Our cylinders ship with open air ports, and dirt in them ruins the seals. Design a closure for the G1/8 port, two per cylinder, 100,000 a year.

The port's thread has crests 8.8 mm across and a short chamfer at its mouth. It opens in a flat spot face 15 mm across. Next to the spot face, the cover's side stands up to 0.5 mm higher. The closure holds no pressure. It must stay in through packing and transport, push in by hand, and come out with two fingers, gloves on, without a tool. It is thrown away after that, so it should cost next to nothing.

A throwaway part that wedges in a thread wants a soft, cheap plastic, so this is one moulding in LDPE.

The stem is 5 mm long and tapers by 4° a side, from 9.3 mm under the flange to about 8.6 mm. The tip slips in freely, then the thread's crests bite into the upper part, by about 0.2 mm at most. No turning is needed. The stem is hollow, with walls of about 1.2 mm, so it gives a little as it wedges and cools quickly in the mould.

A 14 mm flange covers the port inside the spot face. From it a tab 8 mm wide reaches 23 mm from the centre, with a thicker grip at its end for gloved fingers. The tab runs 0.6 mm above the port's face, so it clears the cover's side and the flange can seat.

The part in CadQuery (millimetres):

```python
"""Port plug."""

from math import radians, tan
import cadquery as cq

PORT_DRILL = 8.8
EDGE_R = 0.6
BREAK = 0.3
FLANGE_D, FLANGE_T, TAB_L, TAB_W, TAB_LIFT, TAB_T, GRIP_L, GRIP_TOP = 14, 2.5, 23, 8, 0.6, 1.3, 6, 3.2
PLUG_D, PLUG_L, PLUG_TAPER, PLUG_WALL = PORT_DRILL + 0.5, 5, 4, 1  # grips the crests of the G1/8 thread


def drafted(d, z0, z1, draft, tip_r):
    """A boss or core that is d across at z0 and narrows toward z1."""
    tip = d / 2 - abs(z1 - z0) * tan(radians(draft))
    return (
        cq.Workplane("XZ")
        .polyline([(0, z0), (d / 2, z0), (tip, z1), (0, z1)])
        .close()
        .revolve(360, (0, 0), (0, 1))
        .faces("<Z")
        .edges()
        .fillet(tip_r)
    )


flange = cq.Workplane("XY").circle(FLANGE_D / 2).extrude(FLANGE_T).faces(">Z").edges().fillet(BREAK)

tab = (
    cq.Workplane("XZ")
    .polyline([
        (0, TAB_LIFT),
        (TAB_L, TAB_LIFT),
        (TAB_L - BREAK, GRIP_TOP),
        (TAB_L - GRIP_L / 2, GRIP_TOP),
        (TAB_L - GRIP_L, TAB_LIFT + TAB_T),
        (0, TAB_LIFT + TAB_T),
    ])
    .close()
    .extrude(TAB_W / 2, both=True)
)

plug = (
    flange
    .union(tab)
    .union(drafted(PLUG_D, 0, -PLUG_L, PLUG_TAPER, EDGE_R))
    .cut(drafted(PLUG_D - 2 * PLUG_WALL, FLANGE_T, PLUG_WALL - PLUG_L, PLUG_TAPER, BREAK))
)

result = plug
```
